Users set the tip spacing of our pipette by pulling a knob at the heel. This part joins that knob to the last tip holder and slides 49.5 mm.

All lengths are from the floor of the holder's socket. The socket is 3 mm in bore and 4.9 mm deep, and a 1 x 5 mm pin crosses it at 1.7 mm. The knob has a 3.1 mm bore, 2.5 mm deep, whose floor lies at 64.9 mm. An M1.6 x 8 screw comes through 4.1 mm of knob beyond that floor.

In between, the part runs through a 3.2 mm bearing in the shell and two FKM O-rings, 2.5 mm in bore with 1 mm cord. The rings stay in the shell and rub on it from 6 to 57.5 mm. Their drag, about 5 N, holds the chosen spacing.

A user may pull with 30 N against a stop. The outer end is wiped with 70% ethanol, and the holders' assembly is autoclaved at 121 °C. Make 2,000 a year.

The rod must pass 30 N and give two O-rings a smooth, constant surface. I cut it from 3 mm stainless bar, so the outside needs no machining and the 2.5 mm rings are stretched by 0.5 mm all along the stroke. Grade 303 cuts freely, which helps with a small tap and a 1 mm cross hole, and it stands ethanol and steam.

It is 64.9 mm long, from the socket's floor to the knob's. The ends are faced and chamfered 0.2 mm, which helps the rings on.

At the knob end the M1.6 thread is 4.8 mm deep. The screw enters 8 - 4.1 = 3.9 mm, so it clamps the knob before it runs out of thread. The tapping drill goes 1 mm deeper.

The cross hole is 1.05 mm, a slip fit for the 1 mm pin. This is the weakest section: 7.1 - 3.1 = 4.0 mm² remain, and 30 N puts 7.5 MPa on them.

The model, in build123d:

```python
"""Rod. It stands on its knob end at z = 0; the end on the socket's floor, from which the brief measures, is at z = 64.9."""

from math import radians, tan
from build123d import *

CHANNELS = 12
PITCH = 4.5
FIRST_Y = 110
ROW = [FIRST_Y - k * PITCH for k in range(CHANNELS)]
TAIL_L = 7
ROD_D = 3
ROD_END_Y = -6.5
ROD_IN = 4.9
ROD_PIN = (1, 5)
ROD_PIN_AT = 3.2
ROD_PIN_HOLE = ROD_PIN[0] + 0.05
ROD_L = ROW[-1] - TAIL_L - ROD_END_Y
KNOB_SCREW_D = 1.6
KNOB_TAP = 4.8


def peg(x, y, d, z0, z1, draft=0, on=Plane.XY):
    """A round of diameter d at z0 that runs to z1, and narrows on the way by the draft."""
    foot, length = Plane(on.from_local_coords((x, y, z0)), z_dir=on.z_dir * (1 if z1 > z0 else -1)), abs(z1 - z0)
    return Solid.make_cone(d / 2, d / 2 - length * tan(radians(draft)), length, foot) if draft else Solid.make_cylinder(d / 2, length, foot)


def make_dowel(d, length):
    with BuildPart() as dowel:
        add(peg(0, 0, d, 0, length))
        chamfer(dowel.edges().filter_by(GeomType.CIRCLE), min(0.2, d / 10))
    return dowel.part


with BuildPart() as rod:
    add(make_dowel(ROD_D, ROD_L + ROD_IN))
    add([peg(0, 0, KNOB_SCREW_D, 0, KNOB_TAP), peg(0, 0, 1.25, 0, KNOB_TAP + 1)], mode=Mode.SUBTRACT)
    add(peg(0, ROD_L + ROD_PIN_AT, ROD_PIN_HOLE, -ROD_D, ROD_D, on=Plane.YZ), mode=Mode.SUBTRACT)

result = rod.part
```
